- Top platform of a small indoor tracked robot; carries 1 kg of payload plus the electronics.
- Datum: middle of the platform's underside, x forward, y left, in mm.
- Rests on two side plates' lips, flat from y = ±59.5 to ±74. M3 screws at x = ±62.5, y = ±68.
- Two front lamps facing forward: M12 barrels, 15 bezels, at y = ±30, 13 below the underside.
- Circuit board on M3 posts at (-56, 49.5), (-40.4, 47.7), (-38, 1.2) and (-65.9, 6.4).
- Cell holder on M3 screws at (30.4, 18.7) and (49.7, 14.3).
- Lamp leads come up at (-35.6, 25.3) through a grommet for a 9 hole.
- Must also take a standard servo (body 40 x 20, M3 screws 48 x 10 apart), a micro servo (23 x 12, screws 28 apart) and users' own M3 hardware.
- 2,000 a year.

The platform is mostly holes, and users will want more of them than I can foresee. Laser cutting makes them all in one pass without a die, which 2,000 a year would hardly repay. The sheet is 2 mm 5052-H32, which bends without cracking, anodised black.

The plate is 198 x 152 mm. Suppose only 50 mm of that length carries 10 N at mid-span between screws 136 mm apart: the stress is 340 / (50 × 2² / 6) = 10 MPa, so 2 mm is ample.

The lamps need an upright face, so the front edge bends down into a flange 110 mm wide and 30 mm deep, with 12.4 mm holes. The bend starts at the plate's edge and stays inside the 128 mm of straight edge between the corner radii, so it needs no relief cuts.

Windows of 41 x 21.5 and 24 x 12.5 mm take the servos, with notches for their screws. Rows of 3.4 mm holes and some slots take M3 hardware, and three 14 mm holes pass cables. Sixteen of the 3.4 mm holes, at x = ±10.3 and ±33, y = ±68 and at x = ±40 and ±56, y = ±63.5, lie over the side plates' lips, which are solid there: they take a screw only once the lip is drilled through at 3.4 mm too.

CAD program (CadQuery, mm):

```python
"""Deck. Its underside lies on z = 0."""

from math import dist
import cadquery as cq

SIDES = -1, 1
T = 2  # the sheet's thickness
M3_CLEAR = 3.4
DECK_L, DECK_W, DECK_R, DECK_Z = 198, 152, 12, 95
DECK_SCREW = 62.5, 68
DECK_HOLES_4 = [(89.5, 65.5), DECK_SCREW, (56, 63.5), (40, 63.5), (33, 68), (10.3, 68), (62.5, 44.5), (56, 49.5), (40, 49.5), (33, 44.5)]  # in all four quarters
DECK_HOLES_2 = [(79, 41.5, 3.4), (15.5, 41.5, 3.4), (72, 31.5, 8), (47.5, 37, 8), (0, 44, 14), (63.3, 21, 2.6), (15.4, 21, 2.6)]  # left and right
DECK_HOLES_1 = [(-75.5, 0, 14), (63.3, -26.2, 2.6), (15.4, -26.2, 2.6), (50.3, -19, 2.6), (22.3, -19, 2.6)]
DECK_HOLES_1 += [(x, 24.3, 2.6) for x in (58.3, 37.2, 22.3)] + [(38.5, 11.4, 2.6)]  # under the cell holder
HORN_HOLES = [(-35.7, y) for y in (3.6, 10.4, 17.4)] + [(-28.6, 10.4), (-42.8, 10.4), (-57.4, 7)]  # for servo horns, left and right
HORN_HOLES += [(x, 0) for x in (-26.8, -43, -52.4, -62.4)]
HORN_HOLE_D = 2.6
DECK_SLOTS = [(x, 0, 84, 4.4, 90) for x in (-89.5, 89.5)] + [(0, s * 58.5, 22.5, 2.8, 0) for s in SIDES]  # x, y, length, width, angle
DECK_SLOTS += [(-32.5, s * 33.5, 23.5, 3.2, 0) for s in SIDES]
DECK_SLOTS += [(e * 81.5, s * 58.8, 19.5, 3.2, -45 * e * s) for e in (-1, 1) for s in SIDES] + [(45.5, 0, 26, 3, 90)]
SERVO_WINDOWS = [(-8.5, 21.5, 41, (-5, 5), 48, M3_CLEAR), (75.5, 12.5, 24, (0,), 28, 2.6)]
FLANGE_W, FLANGE_DROP, FLANGE_R, FLANGE_BEND = 110, 30, 8, 2  # the lamp flange
FLANGE_X = DECK_L / 2 + FLANGE_BEND + T
LAMP_Y = 30
LAMP_Z = 80
LAMP_HOLE = 12.4
PLATE_TOP = DECK_Z - T
SPACER_AF = 4.7
POST_H = 12
SHIELD_AT = (-56, 49.5)
SHIELD_TURN = -13
SHIELD = cq.Location((*SHIELD_AT, DECK_Z + POST_H), (0, 0, 1), SHIELD_TURN)
SCREWED_POSTS = [(0, 0), (15.6, 1.8), (28.4, -43)]  # the third, of black nylon, takes the push on switch and terminals
PEG_POST = 0, -44.2  # it stands stud up, and the shield rests on it
LAMP_WAY = (25.3, -19)
GROMMET_HOLE = 9
HOLDER_BAY = 9.9
HOLDER = cq.Location((40, 16.5, DECK_Z), (0, 0, 1), 90 + SHIELD_TURN)


def spot(place, x=0, y=0, z=0):
    """A point of a piece, in the robot's frame."""
    return (place * cq.Location((x, y, z))).toTuple()[0]


*POSTS, PEG_ON_DECK = [spot(SHIELD, *at)[:2] for at in (*SCREWED_POSTS, PEG_POST)]  # their holes
GROMMET_AT = spot(SHIELD, *LAMP_WAY)[:2]
HOLDER_SCREWS = [spot(HOLDER, 0, s * HOLDER_BAY)[:2] for s in SIDES]


def deck_holes():
    """Every round hole of the deck's top: x, y, diameter."""
    holes = [(e * x, s * y, M3_CLEAR) for x, y in DECK_HOLES_4 for e in (-1, 1) for s in SIDES]
    holes += [(x, s * y, d) for x, y, d in DECK_HOLES_2 for s in SIDES] + DECK_HOLES_1
    holes += sorted({(x, s * y, HORN_HOLE_D) for x, y in HORN_HOLES for s in SIDES})
    holes = [hole for hole in holes if all(dist(hole[:2], at) > SPACER_AF for at in POSTS)]  # a post's own hole takes the place of one that it covers
    return holes + [(x, y, M3_CLEAR) for x, y in (*POSTS, PEG_ON_DECK, *HOLDER_SCREWS)] + [(*GROMMET_AT, GROMMET_HOLE)]


def deck_top():
    top = cq.Sketch().rect(DECK_L, DECK_W).vertices().fillet(DECK_R).reset()
    for x, y, d in deck_holes():
        top = top.push([(x, y)]).circle(d / 2, mode="s").reset()
    for x, y, length, width, angle in DECK_SLOTS:
        top = top.push([(x, y)]).slot(length - width, width, angle, mode="s").reset()
    for x, width, length, notches, screws, notch_w in SERVO_WINDOWS:
        top = top.push([(x, 0)]).rect(width, length, mode="s").reset()
        for n in notches:
            top = top.push([(x + n, 0)]).slot(screws, notch_w, 90, mode="s").reset()
    return top


deck = cq.Workplane("XY").placeSketch(deck_top()).extrude(T)

bend = (
    cq.Workplane("YZ", origin=(DECK_L / 2, 0, 0))
    .center(0, T / 2)
    .rect(FLANGE_W, T)
    .revolve(90, (0, -FLANGE_BEND - T / 2), (1, -FLANGE_BEND - T / 2))
)

flange_h = FLANGE_DROP - T - FLANGE_BEND
flange = (
    cq.Workplane("YZ", origin=(FLANGE_X - T, 0, -FLANGE_BEND - flange_h / 2))
    .rect(FLANGE_W, flange_h)
    .extrude(T)
    .edges("|X")
    .edges("<Z")
    .fillet(FLANGE_R)
)
lamp_holes = (
    cq.Workplane("YZ", origin=(FLANGE_X - T, 0, 0))
    .pushPoints([(s * LAMP_Y, LAMP_Z - PLATE_TOP) for s in SIDES])
    .circle(LAMP_HOLE / 2)
    .extrude(T)
)

result = deck.union(bend).union(flange.cut(lamp_holes))
```
